This is the fixed axle of the roller that tightens a robot's drive belt. It stands on the inner face of a 6 mm plate, over a slot 5.5 mm wide, and is moved along the slot to set the belt, then held by an M5 screw from behind. Taking that face as datum, a second plate lies 30.5 mm away, the middle of the 15 mm belt is at 12.25 mm, and the roller has a 10 mm bore and is 27.5 mm long. The belt pushes with up to 300 N along the slot. Twenty are needed a year, for dry indoor use.

The pin can be held at one end only, so its foot matters most. I turn it from stainless bar with a 15 mm foot, 2 mm thick, which bridges the 5.5 mm slot and gives the roller a shoulder.

The running part is 9.92 mm across, leaving 0.08 mm in the roller's bore. It ends 0.5 mm short of the second plate.

The belt acts 10.25 mm from the foot's face. That gives 300 × 10.25 = 3.1 N m, or about 34 MPa in the section round the thread.

The M5 thread goes 11 mm deep into the foot. Friction holds the pin in its slot: a clamping force of 4 kN at 0.15 resists 600 N, twice the belt's push.

The model, in FreeCAD:

```python
"""Jockey pin."""

import FreeCAD as App
import Part
from FreeCAD import Vector

PITCH = {5: 0.8}
EDGE = 0.4
CENTRE_T = 12
MOTOR_PLATE_Y = 36.5
JOCKEY_PIN_D = 10
JOCKEY_FOOT_D = 15
JOCKEY_FOOT_T = 2
JOCKEY_PLAY = 0.5

BELT_ROOM = MOTOR_PLATE_Y - CENTRE_T / 2


def contour(steps, start=0, edge=EDGE):
    """The outside (r, z) of a turned piece from its steps (diameter, length), chamfered at both ends."""
    points, z = [], start
    for d, length in steps:
        points += [(d / 2, z), (d / 2, z + length)]
        z += length
    first, last = steps[0][0] / 2, steps[-1][0] / 2
    return [(first - edge, start), (first, start + edge), *points[1:-1], (last, z - edge), (last - edge, z)]


def tapped(m, depth):
    """The wall (r, z) of a tapped hole going up from z = 0, from its drilled point down to its mouth."""
    r = round(m - PITCH[m], 1) / 2
    drilled = depth + 3 * PITCH[m]
    return [(0, drilled + 0.6 * r), (r, drilled), (r, depth), (m / 2, depth), (m / 2, 0)]


def spin(outside, inside):
    """Revolves a contour about Z."""
    points = [Vector(x, 0, z) for x, z in [*outside, (0, outside[-1][1]), *inside]]
    section = Part.Face(Part.makePolygon(points + points[:1]))
    return section.revolve(Vector(0, 0, 0), Vector(0, 0, 1), 360)


JOCKEY_PIN = contour([(JOCKEY_FOOT_D, JOCKEY_FOOT_T), (JOCKEY_PIN_D - 0.08, BELT_ROOM - JOCKEY_FOOT_T - JOCKEY_PLAY)])
JOCKEY_THREAD = tapped(5, 11)

result = spin(JOCKEY_PIN, JOCKEY_THREAD)
Part.show(result)
```
